The pilot's camera on a drone tilts from level to straight down, and this part holds it between two cheeks.

Seen from the front, measure x from the inner face of the left cheek; the right one is at 27.8 mm. The tilt axis runs across, inside a round recess of 34 mm diameter that is open in front and below. The camera is 19 mm square and 14 mm deep, with a lens 17 mm across that stands 10 mm out of its front face. It is centred at x = 14.5, and its M2 side threads lie on the axis, 8 mm behind its front face. At the left, an M2 screw through a 4 mm bush is the pivot. At the right, a servo horn drives: 2 mm thick, outer face at x = 27.6, hub 7.2 mm across, with an arm 4 mm wide whose end is centred 11 mm above the axis.

The camera's lead leaves at the rear and must stay free through the full tilt. Outdoors; 200 a year.

A cylinder about the tilt axis keeps the same gap to its recess at every angle. This one is 33 mm across and 26.8 mm long, which leaves 0.5 mm all round and at each end.

The camera slides in from the rear, into a pocket 19.4 mm square, until its front face meets the shoulder round the 17.4 mm lens hole. The pivot screw passes through a 2.3 mm hole into the camera's own side thread, so one screw makes the pivot and keeps the camera in. On the other side the horn sits in a recess of its own shape, 1.7 mm deep with 0.1 mm of play, and drives without a screw through its arm. A 5 mm slot underneath gives the lead its way when the camera looks down.

Pocket, recess and slot open in different directions, which suits PA12 sintered from powder: it needs no supports. A shallow groove and eight small notches mark the outside.

The part in FreeCAD (millimetres):

```python
"""Camera drum. The origin is on the tilt axis, 16 mm to the right of the left cheek's inner face; the lens looks to -y and z is up."""

import FreeCAD as App
import Part
from FreeCAD import Vector

M2_HOLE = 2.2
CAMERA_X = -1.5
CAMERA_W = 19
DRUM_R = 16.5
DRUM_X = (-15.5, 11.3)
LENS_D = 17
HORN_T = 2
HORN_REACH = 11
X = Vector(1, 0, 0)
Y = Vector(0, 1, 0)


def span(size, middle=0):
    return middle - size / 2, middle + size / 2


def block(xs, ys, zs):
    """A block between two values on each axis."""
    size = [abs(b - a) for a, b in (xs, ys, zs)]
    return Part.makeBox(*size, Vector(min(xs), min(ys), min(zs)))


def boss(at, way, d, length):
    """A round boss."""
    return Part.makeCylinder(d / 2, length, Vector(*at), way)


def horn(x, play, depth):
    """The horn's hub and arm, from x down to the depth."""
    r = 2 + play
    a, b = Vector(x, -r, 0), Vector(x, -r, HORN_REACH)
    c, d = Vector(x, r, HORN_REACH), Vector(x, r, 0)
    outline = Part.Wire([
        Part.LineSegment(a, b).toShape(),
        Part.Arc(b, Vector(x, 0, HORN_REACH + r), c).toShape(),
        Part.LineSegment(c, d).toShape(),
        Part.LineSegment(d, a).toShape(),
    ])
    arm = Part.Face(outline).extrude(Vector(-depth, 0, 0))
    hub = boss((x, 0, 0), Vector(-1, 0, 0), 2 * (3.6 + play), depth)
    return hub.fuse(arm).removeSplitter()


drum = boss((DRUM_X[0], 0, 0), X, 2 * DRUM_R, DRUM_X[1] - DRUM_X[0])
drum = drum.makeChamfer(0.5, [e for e in drum.Edges if isinstance(e.Curve, Part.Circle)])

groove_at = (CAMERA_X - CAMERA_W / 2, 0, 0)
groove = boss(groove_at, X, 2 * (DRUM_R + 1), 0.6).cut(boss(groove_at, X, 2 * (DRUM_R - 0.4), 0.6))
drum = drum.cut(groove)

drum = drum.cut(block(span(CAMERA_W + 0.4, CAMERA_X + 0.2), (-8, DRUM_R + 1), span(CAMERA_W + 0.4)))  # 19 mm micro camera
drum = drum.cut(block(span(5, CAMERA_X), (-3, DRUM_R + 1), (-DRUM_R - 1, 0)))  # the lead's way when the camera looks down
drum = drum.cut(boss((CAMERA_X, 0, 0), Vector(0, -1, 0), LENS_D + 0.4, DRUM_R + 1))
drum = drum.cut(boss((DRUM_X[0], 0, 0), X, M2_HOLE + 0.1, 6))
drum = drum.cut(horn(DRUM_X[1], 0.1, HORN_T - 0.3))

for angle in (48, 60):
    for x in (-6, -2, 2, 6):
        slot = block(span(2, CAMERA_X + 1 + x), span(2, -DRUM_R), span(1.6))
        drum = drum.cut(slot.rotated(Vector(0, 0, 0), X, -angle))

result = drum.removeSplitter()
Part.show(result)
```
